A folding rotor arm on a spraying drone needs its moving hinge piece.

- Datum: middle of the arm's root, x outward along the open arm.
- Root: a barrel with a 40.1 mm bore, mouth at x = 100, open on one side from x = 42. An upright M6 bolt crosses it at x = 58.
- The arm swings 73.65 degrees out through the open side.
- Locking sleeve: M45 x 3 inside from x = 111 to 138, with a plain 45.2 mm bore from x = 101.5 to 111. It presses on the barrel's mouth. An O-ring, 40 x 2.5, must brake it.
- Arm: carbon tube, 40 mm outside, 37 mm inside, starting at x = 138.
- A 10 mm harness runs through and must survive every fold.
- Lift: 132 N at x = 736.
- Wet, dusty, chemical spray. 800 a year.

I turn this from thick 6061-T6 tube, because the hinge, thread and tube joint all share one axis. It is tumbled, so no edge cuts the harness, and anodised against wear from the sleeve.

The body is 40 mm across in the 40.1 mm barrel. Outside the barrel it steps up to M45 x 3, then down to a 36.8 mm spigot, 70 mm long, that is glued into the tube. The weakest section is the spigot's root: 132 N x 0.598 m = 79 N m over 1,729 mm3 gives 46 MPa, well under the alloy's yield. Two side rivets at x = 192 back the glue.

The bore is 33 mm, so the harness has slack to move. A notch 20 mm wide opens the tail on the inside of the fold. Without it, the tail's edge would sweep across the harness.

The O-ring groove has a 40.9 mm floor. Under the sleeve's 45.2 mm bore that leaves 2.15 mm for a 2.5 mm cord, enough squeeze to brake it.

CAD program (build123d, mm):

```python
"""Knuckle. Its tail is open to +y, on the inside of the fold, so that no edge sweeps across the harness."""

from build123d import *

LEAD_IN = 0.5
TUBE_D = 40
ROOT_D = 64
PIVOT_X = 58
PIVOT_HOLE = 6.1
KNUCKLE_TAIL, KNUCKLE_TAIL_D, KNUCKLE_BORE = 9, 35, 33
NOTCH_W, NOTCH_END = 20, PIVOT_X + 16  # the harness leaves the folded knuckle through this
LOCK_D = 45
LOCK_FROM, LOCK_TO = 103, 138
LOCK_GROOVE = (104.5, 3.15, 40.9)
SPIGOT_D, SPIGOT_L = 36.8, 70
RIVET_HOLE = 4.1
ARM_RIVET_X = 192
CUT = Mode.SUBTRACT
KNUCKLE_START, KNUCKLE_END = PIVOT_X - KNUCKLE_TAIL, LOCK_TO + SPIGOT_L
KNUCKLE_OUTSIDE = [(KNUCKLE_START, KNUCKLE_TAIL_D), (PIVOT_X, TUBE_D), (LOCK_FROM, TUBE_D), (LOCK_FROM, LOCK_D - 2 * LEAD_IN), (LOCK_FROM + LEAD_IN, LOCK_D), (LOCK_TO - 2, LOCK_D), (LOCK_TO, LOCK_D - 4),
                   (LOCK_TO, SPIGOT_D), (KNUCKLE_END - LEAD_IN, SPIGOT_D), (KNUCKLE_END, SPIGOT_D - 2 * LEAD_IN)]
KNUCKLE_INSIDE = [(KNUCKLE_START, KNUCKLE_BORE), (KNUCKLE_END, KNUCKLE_BORE)]


def turned(outside, inside=None, axis=Axis.Z):
    """The solid between two half sections, each of (along the axis, diameter); solid right through without the second."""
    inside = inside or [(outside[0][0], 0), (outside[-1][0], 0)]
    across = Vector(0, 0, 1) if abs(axis.direction.Z) < 0.9 else Vector(1, 0, 0)
    section = Plane(axis.position, x_dir=axis.direction, z_dir=axis.direction.cross(across))
    with BuildPart() as body:
        with BuildSketch(section):
            with BuildLine():
                Polyline(list(dict.fromkeys((a, d / 2) for a, d in [*outside, *reversed(inside)])), close=True)
            make_face()
        revolve(axis=axis)
    return body.part


def tube(outer, bore, start, end, axis=Axis.Z):
    return turned([(start, outer), (end, outer)], [(start, bore), (end, bore)], axis)


def rivet_holes(x):
    return turned([(-ROOT_D, RIVET_HOLE), (ROOT_D, RIVET_HOLE)], axis=Axis((x, 0, 0), (0, 1, 0)))


start, width, floor = LOCK_GROOVE
with BuildPart() as knuckle:
    add(turned(KNUCKLE_OUTSIDE, KNUCKLE_INSIDE, Axis.X))
    add([tube(LOCK_D, floor, start, start + width, Axis.X), rivet_holes(ARM_RIVET_X)], mode=CUT)
    with BuildSketch(Plane.XZ):
        with Locations((NOTCH_END, 0)):
            SlotOverall(3 * NOTCH_W, NOTCH_W, align=(Align.MAX, Align.CENTER))
    extrude(amount=-TUBE_D, mode=CUT)
    with Locations((PIVOT_X, 0, 0)):
        Cylinder(PIVOT_HOLE / 2, LOCK_D, mode=CUT)

result = knuckle.part
```
